This bracket carries the left pivot of a quadcopter's tilting camera head, ahead of the frame. Coordinates in mm: x left from the centre line, y aft from the aircraft's centre, z up from the frame plate.

The plate ends at y -179. An M3 bolt comes up through it at (13, -174.5), and a 5 mm pillar stands at (13, -155). A circuit board begins at y -148.5.

The tilt axis runs along x at y -202, z 16. The head's side face is at x 17.75. A 6 mm sleeve, 5 long, is screwed to that face from outside once the head is in place; the screw's head is 5.7 across. The head turns on this sleeve.

The servo's body fills the space inboard of x 17.3 from z 10 up, and its horn turns at x 17.8 to 23.5 above z 22. If the head jams, the servo loads the pivot with 32 N fore and aft. 6,000 a year.

The pivot hangs 23 mm in front of the plate, so the bracket is a foot with an upright web reaching forward. I mould it in PA6-GF30, which also makes a plain bearing for the sleeve.

The foot has a 5.5 mm hole that drops over the pillar and one hole for the bolt. The pillar keeps the bracket from swinging, so one bolt is enough. A 6.5 mm spot face gives the nut a flat seat.

The web is 2 mm thick with its inner face at x 18, just outside the servo and below its horn. That leaves 0.25 mm beside the head. At the pivot a boss runs out to x 26, so the sleeve bears over nearly its whole length inside the bracket. The 6.1 mm bore goes right through, which lets sleeve and screw head enter from outside.

A rib on the web's outside stiffens it toward the boss, standing out further as it nears it. The rib is cored from inside to a 2 mm wall.

CAD program (build123d, mm):

```python
"""Left bracket. Its foot stands on z = 0, round the front standoff, and takes one bolt."""

import math
from build123d import *

BRACE_T = 6
M3_HOLE = 3.2
WALL = 2
DRAFT = 1
PLAY = 0.5  # across a moulded seat or window
LEG_L = 27
FOOT_H = 9
STANDOFF_D = 5
BRACE_Z = FOOT_H + LEG_L
ARM_Z = BRACE_Z + BRACE_T
BODY_FRONT = -179
STANDOFF_X = 13
FRONT_STANDOFF_Y = -155
TILT_Y, TILT_Z = -202, 58
PIVOT_BORE = 6.1
BRACKET_IN, BRACKET_WEB, BRACKET_OUT, BRACKET_FOOT_H, BRACKET_FOOT_END, BRACKET_SCREW_Y = 9, 18, 26, 3, -151, -174.5
BRACKET_RIB, BRACKET_SPLAY, SPOT_D = 23.5, 3.5, 6.5  # the rib's face at its heel, and the angle at which it stands out toward the boss
PIVOT_Z, WEB_END_R, PIVOT_BOSS_R = TILT_Z - ARM_Z, 7, 6
DIMPLE, DIMPLE_D, DIMPLE_BOSS_R = (-195, 15.5), 4, 3.8  # the recess behind the pivot
WEB_SHAPE = [(-160, 0, 0), (-160, 15, 1.5), (TILT_Y, 22.5, 0), (TILT_Y, 9.5, 0), (-194.5, 8.5, 8), (-184, 0, 6)]
RIB_SHAPE = [(-163.5, 0.5, 1), (-163.5, 9, 2), (-179, 12.5, 60), (-192, 17, 20), (TILT_Y, 19, 0), (TILT_Y, 11, 0), (-194, 9.5, 8), (-183.5, 0.5, 6)]
RIB_CORING = [(-165.5, 3.5, 1), (-165.5, 7.5, 1), (-179, 10.5, 30), (-191, 14.5, 1), (-192, 10.5, 1), (-183, 3.5, 3)]
UP = (Align.CENTER, Align.CENTER, Align.MIN)
DOWN = (Align.CENTER, Align.CENTER, Align.MAX)


def turned(x, y, angle):
    c, s = math.cos(math.radians(angle)), math.sin(math.radians(angle))
    return x * c - y * s, x * s + y * c


def outline(corners):
    """A face through corners (x, y, radius)."""
    with BuildSketch() as sketch:
        with BuildLine():
            Polyline(*[c[:2] for c in corners], close=True)
        make_face()
        for x, y, radius in corners:
            if radius:
                fillet(sketch.vertices().sort_by_distance((x, y, 0))[0], radius)
    return sketch.sketch


def lean(height, angle=DRAFT):
    return height * math.tan(math.radians(angle))


def rib_face(inside=0):
    """The outer face of a bracket's rib, or a plane so far inside it."""
    return Plane((BRACKET_RIB - inside, RIB_SHAPE[0][0], 0), z_dir=(*turned(1, 0, BRACKET_SPLAY), 0))


def bracket_cheek():
    """The left bracket's outside: a thin web, a swept rib on it, and the boss round pivot and recess."""
    web, rib, pivot = outline(WEB_SHAPE), outline(RIB_SHAPE), (TILT_Y, PIVOT_Z)
    face, height = Plane.YZ.offset(BRACKET_WEB + WALL), BRACKET_OUT - BRACKET_WEB - WALL
    with BuildPart() as cheek:
        with BuildSketch(face):
            add(rib)
        extrude(amount=height, taper=DRAFT)
        split(bisect_by=rib_face(), keep=Keep.BOTTOM)
        with BuildSketch(Plane.YZ.offset(BRACKET_WEB)):
            add(web)
            with Locations(pivot):
                Circle(WEB_END_R)
        extrude(amount=WALL)
        with Locations(face):
            for centre, radius in ((pivot, PIVOT_BOSS_R), (DIMPLE, DIMPLE_BOSS_R)):
                with Locations(centre):
                    Cone(radius + lean(height), radius, height, align=UP)
        with Locations(Plane.YZ.offset(BRACKET_OUT)):
            with Locations(pivot):
                CounterSinkHole(PIVOT_BORE / 2, PIVOT_BORE / 2 + 0.6, counter_sink_angle=90)
            with Locations(DIMPLE):
                Cone(DIMPLE_D / 2 - lean(height), DIMPLE_D / 2, height, align=DOWN, mode=Mode.SUBTRACT)
    return cheek.part


def at(points, z, below=False):
    return [Pos(x, y, z) * Rot(180 * below, 0, 0) for x, y in points]


cheek, pocket, top = bracket_cheek(), outline(RIB_CORING), BRACKET_FOOT_H + 0.4
plan = outline([(BRACKET_IN, BODY_FRONT, 2), (BRACKET_WEB, BODY_FRONT, 0), (BRACKET_WEB, BRACKET_FOOT_END, 0), (BRACKET_IN, BRACKET_FOOT_END, 2)])
with BuildPart() as coring:
    with BuildSketch(Plane.YZ.offset(BRACKET_WEB)):
        add(pocket)
    extrude(amount=BRACKET_OUT - BRACKET_WEB, taper=DRAFT)
    split(bisect_by=rib_face(WALL), keep=Keep.BOTTOM)
with BuildPart() as bracket:
    with BuildSketch(Plane.YZ.offset(BRACKET_WEB)):
        Polygon((BODY_FRONT, -1), (BRACKET_FOOT_END, -1), (BRACKET_FOOT_END, top), (BODY_FRONT, top), align=None)
    extrude(amount=BRACKET_IN - BRACKET_WEB, taper=DRAFT)
    extrude(plan, amount=top, dir=(0, 0, 1), mode=Mode.INTERSECT)
    with Locations((STANDOFF_X, BRACKET_SCREW_Y, top)):
        CounterBoreHole(M3_HOLE / 2 + 0.1, SPOT_D / 2, top - BRACKET_FOOT_H)
    with Locations(*at([(STANDOFF_X, FRONT_STANDOFF_Y)], 0, True)):
        CounterSinkHole((STANDOFF_D + PLAY) / 2, STANDOFF_D / 2 + 0.6, counter_sink_angle=90)
    add(cheek)
    add(coring.part, mode=Mode.SUBTRACT)

result = bracket.part
```
